This part is the bed of a ball screw slide stage; everything else bolts to it. Lengths x run from its motor end, y from its middle, z from its underside.

- Two rails, 15 wide and 475 long, at y = ±45 on z = 30. Each needs a straight side to lie against. M4 hammer nuts for 30 mm profile, slot 8, hold them. The guide blocks run 4.3 above the seat.
- A bearing block, foot 38 x 50 from x = 49, on z = 30. M5 bolts go into T-bars 14 wide at y = ±15. Two 6 mm dowels stand 7 out of the foot at x = 54 and 82, y = 0, with 0.6 end chamfers.
- End plates at x = 0 and 490: M8 at y = ±15 and ±45, z = 15; 3 mm dowels, 7 deep, at y = ±56.5, z = 26.5.
- The user's slot 8 nuts at 30 pitch below, and a switch bar in a side slot.
- Screw thrust 2,260 N. Mass up to 2 kg. 600 a year.

A solid bar of 490 x 120 x 30 mm weighs 4.8 kg, so the base is an extruded 6063-T6 section of about 1.7 kg, sawn, milled and anodised. At 600 a year its own die is worthwhile.

Ten slots, at 30 mm pitch above and below and one in each side, serve rails, bearing block, switches and the user's frame. Where nuts are used their lips are 2.1 mm thick, and a straight wall down to 5.4 mm gives a hammer nut room to turn. Four cores are tapped M8 at both ends.

The die leaves 0.5 mm on the top, so milling the seats to z = 30 keeps the lips' thickness. A rib inside each rail, 4 mm wide and 3 mm high, is milled as its shoulder and stays 1.3 mm under the guide blocks.

The middle hollow has a 7 mm roof for the 6 mm dowels. If one takes all the thrust, it presses with 2,260 / (6 x 6.1) = 62 MPa. The dowel holes have a lead-in of 0.3 mm.

The part in build123d (millimetres):

```python
"""Base."""

from build123d import *

BREAK = 0.3  # lead-in on dowel holes and shoulders
TAP_DRILL = {3: 2.5, 4: 3.3, 5: 4.2, 6: 5, 8: 6.8}
DOWEL_D = 3
DOWEL_IN = 7
DOWEL_PRESS, DOWEL_SLIP = 0.02, 0.03  # the hole that holds one is reamed this much under, the one that slips over it this much over
DOWEL_ROOM = 1.5  # depth past a dowel's end
BASE_L, BASE_W, BASE_H, BASE_R = 490, 120, 30, 2
CELL = 30  # pitch of slots and cores
CELL_YS = [CELL * k for k in (-1.5, -0.5, 0.5, 1.5)]
SLOT_W, SLOT_LIP = 8.2, 2.1  # takes the slot nuts of series 30, slot 8; a hammer nut has room for its quarter turn
SLOT_ROOM, SLOT_WALL, SLOT_DEEP = 16.5, 5.4, 9  # width under the lips, depth of its straight wall, depth of its floor
SLOT_FLOOR = SLOT_ROOM - 2 * (SLOT_DEEP - SLOT_WALL)
VOID_NECK = 9  # width of the hollows between two slots
SPINE_T = 7  # the middle hollow has a thick roof, which holds the bearing block's dowels
PROFILE_R = 0.5
SEAT_Z = BASE_H  # milled seats of rails and bearing block
SEAT_STOCK = 0.5  # the die leaves this much on the top and on the shoulders, so that the lips keep their thickness
BASE_TOP = SEAT_Z + SEAT_STOCK
RAIL_SEAT_W = 16
RIB_W, RIB_H = 4, 3  # a rib inside each rail is its datum: the shoulder that a size 15 rail asks for
BLOCK_SEAT_L, BLOCK_SEAT_W, BLOCK_SEAT_R = 39, 64, 6.5
CORE_THREAD, CORE_TAPPED = 8, 20
DOWEL_INSET = 3.5
BASE_DOWELS = [(side * (BASE_W / 2 - DOWEL_INSET), BASE_H - DOWEL_INSET) for side in (-1, 1)]
PLATE_SCREWS = [(y, BASE_H / 2) for y in CELL_YS]
RAIL_Y = CELL_YS[-1]
RAIL_W = 15
RAIL_DATUM_Y = RAIL_Y - RAIL_W / 2
BLOCK_X = 49
BLOCK_L = 38
BLOCK_DOWEL_D = 6
BLOCK_DOWEL_INSET = 5
BLOCK_DOWEL_XS = [BLOCK_DOWEL_INSET, BLOCK_L - BLOCK_DOWEL_INSET]
DOWN = (Align.CENTER, Align.CENTER, Align.MAX)


def dowel_hole(d, depth):
    """The cutter for a dowel's hole with its lead-in, from z = 0 down."""
    with BuildPart() as hole:
        Cylinder(d / 2, depth + DOWEL_ROOM, align=DOWN)
        Cone(d / 2, d / 2 + BREAK, BREAK, align=DOWN)
    return hole.part


def base_section():
    """The extruded section, with the underside's middle at the origin."""
    slot_half = [(SLOT_W / 2, 1), (SLOT_W / 2, -SLOT_LIP), (SLOT_ROOM / 2, -SLOT_LIP), (SLOT_ROOM / 2, -SLOT_WALL), (SLOT_FLOOR / 2, -SLOT_DEEP)]
    slot = [(-x, y) for x, y in slot_half] + slot_half[::-1]
    void_quarter = [(SLOT_DEEP, SLOT_FLOOR / 2), (VOID_NECK / 2, SLOT_FLOOR / 2 + SLOT_DEEP - VOID_NECK / 2), (VOID_NECK / 2, BASE_H / 2 - SLOT_LIP)]
    void_half = void_quarter + [(-x, y) for x, y in void_quarter[::-1]]
    with BuildSketch() as section:
        RectangleRounded(BASE_W, BASE_TOP, BASE_R, align=(Align.CENTER, Align.MIN))
        with Locations((0, BASE_H / 2)):
            with GridLocations(CELL, 0, len(CELL_YS) - 1, 1):
                Polygon(*void_half, *[(-x, -y) for x, y in void_half], align=None, mode=Mode.SUBTRACT)
        with Locations((0, SEAT_Z)):
            Rectangle(CELL, SPINE_T, align=(Align.CENTER, Align.MAX))
            with GridLocations(2 * RAIL_DATUM_Y + SEAT_STOCK - RIB_W, 0, 2, 1):
                Rectangle(RIB_W + SEAT_STOCK, RIB_H, align=(Align.CENTER, Align.MIN))
        with Locations(
            *[Location((y, BASE_H)) for y in CELL_YS],
            *[Location((y, 0), 180) for y in CELL_YS],
            *[Location((side * BASE_W / 2, BASE_H / 2), -90 * side) for side in (-1, 1)],
        ):
            Polygon(*slot, align=None, mode=Mode.SUBTRACT)
        on_corner = lambda v: abs(v.X) >= BASE_W / 2 - BASE_R - 1e-6 and abs(v.Y - BASE_TOP / 2) >= BASE_TOP / 2 - BASE_R - 1e-6
        fillet([v for v in section.vertices() if not on_corner(v)], PROFILE_R)
        with Locations(*PLATE_SCREWS):
            Circle(TAP_DRILL[CORE_THREAD] / 2, mode=Mode.SUBTRACT)
    return section.sketch


section = base_section()
dowel_seat, dowel_room = dowel_hole(DOWEL_D - DOWEL_PRESS, DOWEL_IN), dowel_hole(BLOCK_DOWEL_D + DOWEL_SLIP, SPINE_T)
with BuildPart() as base:
    extrude(Plane.YZ * section, amount=BASE_L, dir=(1, 0, 0))
    with BuildSketch(Plane.XY.offset(SEAT_Z)):
        # each rail lies against the milled side of its rib
        with Locations(*[(BASE_L / 2, side * (RAIL_DATUM_Y + RAIL_SEAT_W / 2)) for side in (-1, 1)]):
            Rectangle(BASE_L, RAIL_SEAT_W)
        with Locations((BLOCK_X + BLOCK_L / 2, 0)):
            RectangleRounded(BLOCK_SEAT_L, BLOCK_SEAT_W, BLOCK_SEAT_R)
    extrude(amount=2 * RIB_H, mode=Mode.SUBTRACT)
    rib_tops = base.edges().filter_by(Axis.X).group_by(Axis.Z)[-1].sort_by(Axis.Y)
    chamfer([rib_tops[0], rib_tops[-1]], BREAK)
    with Locations(*[(BLOCK_X + x, 0, SEAT_Z) for x in BLOCK_DOWEL_XS]):
        add(dowel_room, mode=Mode.SUBTRACT)
    for x, way in ((0, 1), (BASE_L, -1)):
        with BuildSketch(Plane.YZ.offset(x)):
            with Locations(*PLATE_SCREWS):
                Circle(CORE_THREAD / 2)
        extrude(amount=way * CORE_TAPPED, mode=Mode.SUBTRACT)
        with Locations(*[Location((x, y, z), (0, -90 * way, 0)) for y, z in BASE_DOWELS]):
            add(dowel_seat, mode=Mode.SUBTRACT)

result = base.part
```
